This hollow link turns a robot's arm through a right angle, from the elbow joint to the forearm. Zero is the centre of the joint's face; the forearm points along x, and z leads away from the joint.

- Joint side: face 116 mm across; 76 pilot, 2.5 long; twelve M4 on an 89 circle, the first 15° off x; a 4 mm dowel on it, 6.5° off x toward -y.
- Forearm side: face square to x, centred at x = 63, z = 54.9, 88 across; 54 pilot, 2.5 long; eleven M4 on a 64 circle and a 4 mm dowel in the twelfth place, 15° from y toward z.
- Screws enter each face by up to 7.5.
- A 4.5 mm cable bundle with its plugs passes through.
- Peak moment 204 N m.
- Visible, touched by people, splashed.
- 1,000 a year.

Two round faces of different size stand at a right angle, with a cable way between them. A casting in A356 on a bent sand core gives this in one piece, and only the two faces need milling.

The outside is a row of circles that fan round the inner corner and shrink from 116 to 88 mm, so there are no edges to catch a hand. The wall is 6 mm. At the forearm's end 204 N m gives 204,000 / 29,700 = 7 MPa, so stiffness and casting decide the wall, not strength.

Behind each face the metal is 10 mm thick, for the M4 threads. Tap drills only two pitches deeper than the threads would pass the cored back by 0.05 mm at the joint and 0.3 mm at the forearm, less than a casting's scatter, and could leave torn skin over the cable way. So all 23 are drilled 11 mm deep, clear through, and deburred. Openings of 73 and 51 mm, bored out at the mouth for the pilots, let the cable's plugs through.

CAD program (CadQuery, mm):

```python
"""Elbow."""

from math import cos, pi, radians, sin
import cadquery as cq

WRIST_SIDE = 156.3  # J1 to J5, along J2
PITCH = {4: 0.7}
PILOT_H = 2.5
LARGE = dict(port_z=97.2, port_y=84)  # J1, J2
MEDIUM = dict(  # J3
    rim=58, port_z=76, web=9, port_bore=38, port_circle=44.5,
    screw=4, count=12, short=10, under_head=2.75, dowel_d=4, dowel_angle=6.5, dowel_out=4.5)
SMALL = dict(rim=44, port_z=57, port_y=49)  # J4 to J6
FORE_ROOT = dict(
    web=MEDIUM["web"], port_bore=27, port_circle=32,
    screw=4, count=12, short=16, under_head=8.5, dowel_d=4, dowel_angle=105, dowel_out=4.5)
ELBOW_REACH = 63  # J3 to the forearm's end
ELBOW_WALL, ELBOW_FULLNESS = 6, 2.1
ELBOW_DRILL = 11  # depth of the tap drills, clear through the 10 mm behind each face; deburr at the cored back
FOREARM_SIDE = WRIST_SIDE - SMALL["port_y"] - SMALL["port_z"]
ELBOW_RISE = LARGE["port_y"] + LARGE["port_z"] - MEDIUM["port_z"] - FOREARM_SIDE


def polar(r, angle):
    return r * cos(radians(angle)), r * sin(radians(angle))


def spaced(count, start=0):
    return [start + 360 * k / count for k in range(count)]


def bores(face, points, d, depth):
    return cq.Workplane(face).pushPoints(points).circle(d / 2).extrude(-depth)


def port_screws(j):
    angles = spaced(j["count"], 180 / j["count"])
    return [polar(j["port_circle"], a) for a in angles if a != j["dowel_angle"]]


def port_thread(j):
    return j["short"] - j["under_head"] + 2 * PITCH[j["screw"]]


ELBOW_FACES = (
    (MEDIUM, cq.Plane(origin=(0, 0, 0), xDir=(1, 0, 0), normal=(0, 0, -1))),
    (FORE_ROOT, cq.Plane(origin=(ELBOW_REACH, 0, ELBOW_RISE), xDir=(0, 0, -1), normal=(1, 0, 0))),
)


def elbow_body(inset=0.0):
    """Circles that fan round the crook, from J3's face (z = 0) to the forearm's (+x)."""
    rings = []
    for step in range(7):
        t = step * pi / 12
        full = (cos(t) ** ELBOW_FULLNESS + sin(t) ** ELBOW_FULLNESS) ** (-1 / ELBOW_FULLNESS)
        crook = cq.Vector(
            ELBOW_REACH - (ELBOW_REACH - MEDIUM["rim"]) * cos(t), 0, (ELBOW_RISE - SMALL["rim"]) * sin(t))
        back = cq.Vector(
            ELBOW_REACH - (ELBOW_REACH + MEDIUM["rim"]) * full * cos(t), 0, (ELBOW_RISE + SMALL["rim"]) * full * sin(t))
        across = crook - back
        plane = cq.Plane(origin=(crook + back) * 0.5, xDir=across, normal=across.cross(cq.Vector(0, 1, 0)))
        rings.append(cq.Workplane(plane).circle(across.Length / 2 - inset).val())
    return cq.Workplane(obj=cq.Solid.makeLoft(rings))


def elbow_room():
    behind = MEDIUM["web"] + 1
    within = cq.Workplane().box(200, 200, 200).translate((ELBOW_REACH - behind - 100, 0, behind + 100))
    room = elbow_body(ELBOW_WALL).intersect(within)
    for j, face in ELBOW_FACES:
        room = room.union(bores(face, [(0, 0)], 2 * (j["port_bore"] - 1.5), j["web"] + 3))
    return room


elbow = elbow_body().cut(elbow_room())
for j, face in ELBOW_FACES:
    # Pilot bore, screw circle and dowel hole
    screws = port_screws(j)
    dowel = polar(j["port_circle"], j["dowel_angle"])
    elbow = (
        elbow
        .cut(bores(face, [(0, 0)], 2 * j["port_bore"], PILOT_H + 0.5))
        .cut(bores(face, screws, j["screw"], port_thread(j)))
        .cut(bores(face, screws, j["screw"] - PITCH[j["screw"]], ELBOW_DRILL))
        .cut(bores(face, [dowel], j["dowel_d"] + 0.1, j["dowel_out"] + 0.7))
    )

result = elbow
```
